The battery of a floor robot goes in from below, and this door closes its bay. Children must not get in without a tool. 50,000 a year.

Take the robot's underside as z = 0, z up, with the origin in the middle of the bay. The door sits in a recess 4.5 deep and 88.6 x 42.6, with a round bay of 10.6 mm diameter at each end, centred on x ±47. In each of those is a pilot hole for a 2.9 mm screw with a head 5.5 across and 2.4 high. Above the recess the bay is 82.8 x 38.8. The pack is 70.6 x 37, weighs 195 g and must rest with its underside at z 2. A foam pad above presses it down with about 8 N.

The underside runs 11 mm above the floor and slides over sills, so nothing may stand out.

Pack and pad together press on the door with about 10 N, and only the two end screws hold it. The door is therefore a shallow tray: a 2 mm panel, which brings the pack to z 2, with a rim that rises to the full 4.5 mm of the recess. Taken as a beam 94 mm long and moulded flat, it would see 10 x 94/8 = 118 N mm, about 5 MPa, and sag less than 0.6 mm, since the pad relaxes as the door gives. The rim gives most of that stiffness.

Injection-moulded ABS is strong enough and tough against sills. The outline is 88 x 42 with round ears, so it has 0.3 mm of play all round. The screw heads sink into pockets 2.5 deep and stay just inside the underside. Under each head 2 mm of plastic remains. Screws rather than a snap keep small hands out. A door moulded flat is flush with the underside only while it is unloaded. The long sides of its rim sag with the panel, so under the pack their middle would stand out by up to 0.6 mm and a sill would find a step there. A bevel on their lower edges would ease the step, but the middle would still stand out. The whole door, rim and all, is therefore moulded with an inward bow of 1 mm at the middle of its length. The screws draw it flat against the ledge of the recess, at less than 10 MPa. The bow has the shape of the sag turned over, so the rim bears on the ledge along its whole length. To push such a bow flat takes about 10 x 1/0.6 = 17 N, so the 10 N of pack and pad cannot push the rim off the ledge: the outside stays flush, with some reserve for creep. The model below shows the door as moulded, with its bow.

The part in build123d (millimetres):

```python
"""Battery door, as moulded, before its screws draw it flat. It has its place in the robot: z = 0 is the floor, the underside is at z = 11, and the middle of the bay is at x = 0, y = 71."""

from build123d import *

DRAFT = 0.6
CLEAR = 3.2
BELLY = 11
BATTERY_Y = 71
BATTERY_BAY = (82, 38)
DOOR, DOOR_SCREWS, DOOR_SEAT = (88, 42), [(-47, BATTERY_Y), (47, BATTERY_Y)], 15.5
BOW = 1                                         # inward at the middle, so that the pack cannot push the door out of the underside


def blocks(w, h, *places, r=0):
    with BuildSketch() as s:
        with Locations(*(places or [(0, 0)])):
            RectangleRounded(w, h, r) if r else Rectangle(w, h)
    return s.sketch


def rounds(d, *places):
    with BuildSketch() as s:
        with Locations(*(places or [(0, 0)])):
            Circle(d / 2)
    return s.sketch


def drafted(sketch, z0, z1, draft=DRAFT, corner=0):
    """The sketch at z0, drawn in by the draft on its way to z1, where its edge is rounded by corner."""
    solids = []
    for face in sketch.faces():
        face = face if face.normal_at().Z > 0 else -face
        way = (0, 0, abs(z1 - z0))
        solid = Solid.extrude_taper(face, way, draft) if draft else Solid.extrude(face, way)
        if corner:
            solid = solid.fillet(corner, solid.edges().group_by(Axis.Z)[-1])
        solids.append((solid if z1 > z0 else solid.mirror(Plane.XY)).moved(Pos(0, 0, z0)))
    return solids[0] if len(solids) == 1 else Compound(solids)


def pad(sketch, z0, z1, draft=DRAFT, at=(Location(),), corner=0):
    add([place * drafted(sketch, z0, z1, draft, corner) for place in at])


def pocket(sketch, z0, z1, draft=DRAFT, at=(Location(),), corner=0):
    add([place * drafted(sketch, z0, z1, draft, corner) for place in at], mode=Mode.SUBTRACT)


def door_outline(grow):
    with BuildSketch() as s:
        add(blocks(DOOR[0] + 2 * grow, DOOR[1] + 2 * grow, (0, BATTERY_Y), r=2))
        add(rounds(10 + 2 * grow, *DOOR_SCREWS))
    return s.sketch


def bowed(z, end):
    """A block from z to the level end. Its face at z has that height at the screws and rises by BOW between them, in the shape of an evenly loaded beam's sag turned over."""
    half = DOOR_SCREWS[1][0]
    with BuildSketch() as s:
        with BuildLine():
            bow = Spline(*[(x, z + BOW * (1 - (x / half) ** 2) * (1 - (x / half) ** 2 / 5)) for x in range(-56, 57, 14)])
            Polyline(bow @ 1, (56, end), (-56, end), bow @ 0)
        make_face()
    return Plane.XZ * drafted(s.sketch, 30 - BATTERY_Y, -30 - BATTERY_Y, 0)


with BuildPart() as part:
    pad(door_outline(0), BELLY - 1, DOOR_SEAT + BOW + 1)
    add(bowed(BELLY, DOOR_SEAT + 9), mode=Mode.INTERSECT)
    add(bowed(DOOR_SEAT, BELLY - 9), mode=Mode.INTERSECT)
    # the tray's floor and the seats of the screw heads follow the bow, so they lie level once the door is drawn flat
    tray = drafted(blocks(BATTERY_BAY[0] + 1, BATTERY_BAY[1], (0, BATTERY_Y), r=1), DOOR_SEAT + BOW + 1, BELLY)
    add(tray & bowed(BELLY + 2, DOOR_SEAT + 9), mode=Mode.SUBTRACT)
    add([drafted(rounds(6.4, place), BELLY - 1, DOOR_SEAT) & bowed(DOOR_SEAT - 2, BELLY - 9) for place in DOOR_SCREWS], mode=Mode.SUBTRACT)
    pocket(rounds(CLEAR, *DOOR_SCREWS), BELLY, DOOR_SEAT + 1, 0)

result = part.part
```
